When a user presses the button of a centrifuge rotor, this rod carries the push down to two pawls and frees the rotor. It slides in a 5.1 mm hole through a partition; with heights from the partition's underside, the button's seat is at +18 mm with an M4 thread 9.5 mm deep above it, and the pawls' tails lie at −39.5 mm, reaching to within 1 mm of the axis. The stroke is 4 mm, of which at least 1.5 mm must move the tails; the rod enters a spindle slot 6.4 mm wide, and the retracted pawls leave just over 6 mm between them. The partition must stop the rod's return, the push is about 19 N, the place is damp, and 3,000 are needed a year.

This is a slim stepped pin, turned from 17-4PH, which stays hard enough at the tip for the rubbing pawls and doesn't rust.

The lower part is 6 mm thick, which just fits the slot and the space between the retracted pawls. It steps down to 5 mm where it passes the partition, and that shoulder stops the return stroke.

The tip ends 37.1 mm below the partition, so it hangs 2.4 mm above the tails at rest. Play in the rotor can't open the pawls, and the last 1.6 mm of the stroke moves them. The tip tapers to 4 mm, to press on the tails close to the axis, where their lever is longest.

An 8 mm M4 end screws into the button up to a shoulder. The push bears on that shoulder, a ring 5 mm wide outside and 4 mm inside, with at most 19 / 7.1 = 2.7 MPa, so the thread doesn't carry it.

The model, in FreeCAD:

```python
"""Plunger, button end up; the partition's underside is at z = 48 (KNOB_ROOF)."""

import FreeCAD as App
import Part
from FreeCAD import Vector

PAWL_Z = 6
BUTTON_SPRING = (9, 0.8, 12)
KNOB_ROOF = 48
KNOB_SEAT = 54


def turned(profile):
    """A body of revolution about z from corners (r, z)."""
    points = [Vector(r, 0, z) for r, z in profile]
    face = Part.Face(Part.makePolygon(points + points[:1]))
    return face.revolve(Vector(0, 0, 0), Vector(0, 0, 1), 360)


BUTTON_SEAT = KNOB_SEAT + BUTTON_SPRING[2]
PLUNGER_TIP, PLUNGER_TOP = PAWL_Z + 4.9, BUTTON_SEAT + 8
PLUNGER_RELIEF = [(2, BUTTON_SEAT + 1.6), (1.5, BUTTON_SEAT + 1.6), (1.5, BUTTON_SEAT)]
PLUNGER_UPPER = [(1.5, PLUNGER_TOP), (2, PLUNGER_TOP - 0.5), *PLUNGER_RELIEF, (2.5, BUTTON_SEAT), (2.5, KNOB_ROOF), (3, KNOB_ROOF)]
PLUNGER_LOWER = [(3, PLUNGER_TIP + 3), (2, PLUNGER_TIP)]

plunger = turned([(0, PLUNGER_TOP), *PLUNGER_UPPER, *PLUNGER_LOWER, (0, PLUNGER_TIP)])

result = plunger
Part.show(result)
```
